Eight UV-C lamps stand on this plate at the foot of a disinfection tower; 20 are made a year, in UV light and disinfectant. Their axes cross its upper face 170 mm from the centre, 45 degrees apart, leaning 13.6 degrees inward (22.5 degrees off the radius, anticlockwise round the centre as they rise), and each holder, 26 mm wide and turned 30 degrees clockwise from the lean, needs a seat square to its lamp, 13 mm up the axis, that takes 100 N. Two M3 screws from below hold it, 16 mm along it from the axis and 15 mm apart, its lead comes through a 7 mm grommet on the axis, and a 15 mm post under its outer end, 12.7 mm from the axis, stands on the plate. A 50.8 mm mast passes through the middle with four 2 mm gussets, at every second lamp, whose 20 mm tenons start 55 mm from the mast and slide 2 mm, a guard hoop of 22 mm tube surrounds the plate on a 478 mm centre circle, and eight 16 mm spacers with M5 threads carry it, 122 and 208 mm out, 3 and 8 degrees past the gussets; a foot may put 500 N on the hoop.

Eight slanted seats could be eight welded wedges. Cutting each seat as a tab and bending it up by 13.6 degrees gives the same face from the sheet itself, with no part to align. Alone, a tab of 2 mm would yield under the 100 N, with 100 x 53 / (30 x 2² / 6) = 265 MPa at its bend against about 210. One of 4 mm sees 100 x 53 / (30 x 4² / 6) = 66 MPa, and the post under each holder only keeps it from springing. So the deck is one laser-cut piece of 4 mm stainless, bent on the brake and polished with the welded tower. Slits of 2 mm run a little past each bend, and the window is widened at its root to clear the brake's short die. It reaches 25 mm from the bend there, since 4 mm sheet is bent over a V of about 32 mm.

The disc is 406 mm across, and four spokes 116 mm wide reach the hoop's inner side at 228 mm. The outer spacers' holes lie on these spokes, only 31 mm inside the hoop's centre line, to shorten the foot's lever. The gussets' slots are 22.4 mm long, so that a tenon can enter and then slide.

The slit ends remain the weak spots, and they set the sheet's thickness. In 2 mm sheet the first of them is estimated to yield at about 160 N on the hoop, 340 N short of the foot's 500 N. Sheet of 4 mm lifts the estimate to 160 x (4 / 2)² = 640 N, which is 140 N above the need and still to be tested. It makes the deck about 2.1 kg heavier. The gussets stay 2 mm thick, so their slots are 2.4 mm wide. The designers of the neighbouring parts are asked for spacers 30 mm long instead of 32, which keep the upper face at its height, for M3 screws 10 mm long instead of 8 at these eight holders, and for grommets that suit 4 mm sheet.

CAD program (build123d, mm):

```python
"""Deck."""

import math
from build123d import *

CLEAR = {3: 3.4, 4: 4.5, 5: 5.5, 6: 6.6, 8: 8.5}
TUBES = 8
TWIST = 135
FOOT_R = 170
TUBE_L = 1198
BLOCK_BOLTS = [(16, y) for y in (-7.5, 7.5)]
SOCKET_FLOOR = 32
SOCKET_FREE_H, SOCKET_TRAVEL = 23.5, 3
TAB_HOLE = 7
GROMMET_PLAY = 0.2
TAB_W, TAB_NOSE, TAB_CORNER, TAB_SKEW, TAB_SEAT, SLIT, DIE_ROOM = 26, 7.5, 5, 30, 13, 2, 25
PLATE_T, PLATE_BEND, PLATE_R, SPOKE_W, SPOKE_ROOT = 4, 4, 203, 116, 12  # 2 mm sheet would yield at its slit ends under a foot on the rail
SPOKES = 45, 135, 225, 315
RAIL_D = 500
RAIL_TUBE = 22
MAST_D = 50.8
MAST_PLAY = 0.4
GUSSET_T = 2
TENON_L, TENON_AT, TENON_PLAY, TENON_SLIDE = 20, 65, 0.4, 2
POST_R = 122
DECK_POST_TURN = 3
RIM_POST_R = 208
RIM_POST_TURN = 8
RAIL_R = (RAIL_D - RAIL_TUBE) / 2
SOCKET_H = SOCKET_FREE_H - SOCKET_TRAVEL / 2  # a tube presses both its holders in by half their travel
SPAN = TUBE_L + 2 * (TAB_SEAT + SOCKET_FLOOR + SOCKET_H)
LEAN = math.degrees(math.asin(2 * FOOT_R * math.sin(math.radians(TWIST / 2)) / SPAN))
TAB_ROOT = (TAB_SEAT + PLATE_BEND * (1 - math.cos(math.radians(LEAN)))) / math.sin(math.radians(LEAN))
K_FACTOR = 0.38
TAB_BEND_L = math.radians(LEAN) * (PLATE_BEND + K_FACTOR * PLATE_T)
TAB_FLAT_X = TAB_ROOT * (1 - math.cos(math.radians(LEAN))) + PLATE_BEND * math.sin(math.radians(LEAN)) - TAB_BEND_L


def around(turn, radius, z=0):
    return Rot(0, 0, turn) * Pos(0, -radius, z)


FEET = [around(360 / TUBES * k, FOOT_R) * Rot(0, 0, TWIST / 2) for k in range(TUBES)]  # x is the way the tube leans
SEAT = Rot(0, LEAN, 0) * Pos(0, 0, TAB_SEAT)
SKEW = Rot(0, 0, -TAB_SKEW)
DECK_POSTS = [around(turn + off, radius) for off, radius in ((DECK_POST_TURN, POST_R), (RIM_POST_TURN, RIM_POST_R)) for turn in SPOKES]


def tab_outline():
    """A holder's tab about the tube's axis, x along the block; it runs on past its root."""
    with BuildSketch() as tab:
        with Locations((-TAB_NOSE, 0)):
            RectangleRounded(TAB_NOSE + 2 * TAB_ROOT, TAB_W, TAB_CORNER, align=(Align.MIN, Align.CENTER))
        Circle((TAB_HOLE + GROMMET_PLAY) / 2, mode=Mode.SUBTRACT)
        with Locations(*BLOCK_BOLTS):
            Circle(CLEAR[3] / 2, mode=Mode.SUBTRACT)
    return tab.sketch


def tab_window():
    """The opening that a tab leaves, with its two slits running a little past the bend."""
    skew = math.radians(TAB_SKEW)
    root, side = Pos(TAB_ROOT, (TAB_FLAT_X - TAB_ROOT) * math.tan(skew)), (TAB_W + SLIT) / 2 / math.cos(skew)
    with BuildSketch() as window:
        with Locations(Pos(TAB_FLAT_X, 0) * SKEW * Pos(-TAB_NOSE - SLIT, 0)):
            RectangleRounded(TAB_NOSE + 2 * TAB_ROOT, TAB_W + 2 * SLIT, TAB_CORNER + SLIT, align=(Align.MIN, Align.CENTER))
        with Locations(root):
            RectangleRounded(2 * DIE_ROOM, 2 * side + SLIT / math.cos(skew), SLIT)  # clears the brake's short die
            Rectangle(4 * TAB_ROOT, 4 * TAB_ROOT, align=(Align.MIN, Align.CENTER), mode=Mode.SUBTRACT)
        with Locations(*(root * Pos(0, k * side) * SKEW for k in (-1, 1))):
            SlotOverall(4 * SLIT, SLIT)
    return window.sketch


def raised_tab():
    """The tab bent up until it stands square to its tube."""
    outline, outer = tab_outline(), PLATE_BEND + PLATE_T
    with BuildPart() as tab:
        with BuildSketch(Plane.YZ.offset(TAB_ROOT)):
            Rectangle(4 * TAB_ROOT, PLATE_T, align=(Align.CENTER, Align.MAX))
        revolve(axis=Axis((TAB_ROOT, 0, PLATE_BEND), (0, 1, 0)), revolution_arc=LEAN)
        with Locations(Pos(TAB_ROOT, 0, PLATE_BEND) * Rot(0, LEAN, 0) * Pos(0, 0, -outer)):
            Box(2 * TAB_ROOT, 4 * TAB_ROOT, PLATE_T, align=(Align.MAX, Align.CENTER, Align.MIN))
        with BuildSketch(Plane(SEAT * SKEW)):
            add(outline)
        extrude(amount=outer, both=True, mode=Mode.INTERSECT)
    return tab.part


def spoked_outline(holes):
    """A disc with four spokes out to its rail, and a window for each tab."""
    window = tab_window()
    with BuildSketch() as outline:
        Circle(PLATE_R)
        for turn in SPOKES[:2]:
            Rectangle(RAIL_D, SPOKE_W, rotation=turn)
        Circle(RAIL_R - RAIL_TUBE / 2, mode=Mode.INTERSECT)
        fillet(outline.vertices().filter_by(lambda v: abs(math.hypot(v.X, v.Y) - PLATE_R) < 0.01), SPOKE_ROOT)
        Circle((MAST_D + MAST_PLAY) / 2, mode=Mode.SUBTRACT)
        with Locations(*(around(turn, MAST_D / 2 + TENON_AT + TENON_SLIDE / 2) for turn in SPOKES)):  # a gusset slides in these until its peg is in the mast
            Rectangle(GUSSET_T + TENON_PLAY, TENON_L + TENON_SLIDE + TENON_PLAY, mode=Mode.SUBTRACT)
        with Locations(*FEET):
            add(window, mode=Mode.SUBTRACT)
        for places, d in holes:
            with Locations(*places):
                Circle(d / 2, mode=Mode.SUBTRACT)
    return outline.sketch


DECK_HOLES = [(DECK_POSTS, CLEAR[5])]
holes = DECK_HOLES

outline, tab = spoked_outline(holes), raised_tab()
with BuildPart() as plate:
    extrude(outline, amount=PLATE_T, dir=(0, 0, -1))
    with Locations(*FEET):
        add(tab)

result = plate.part
```
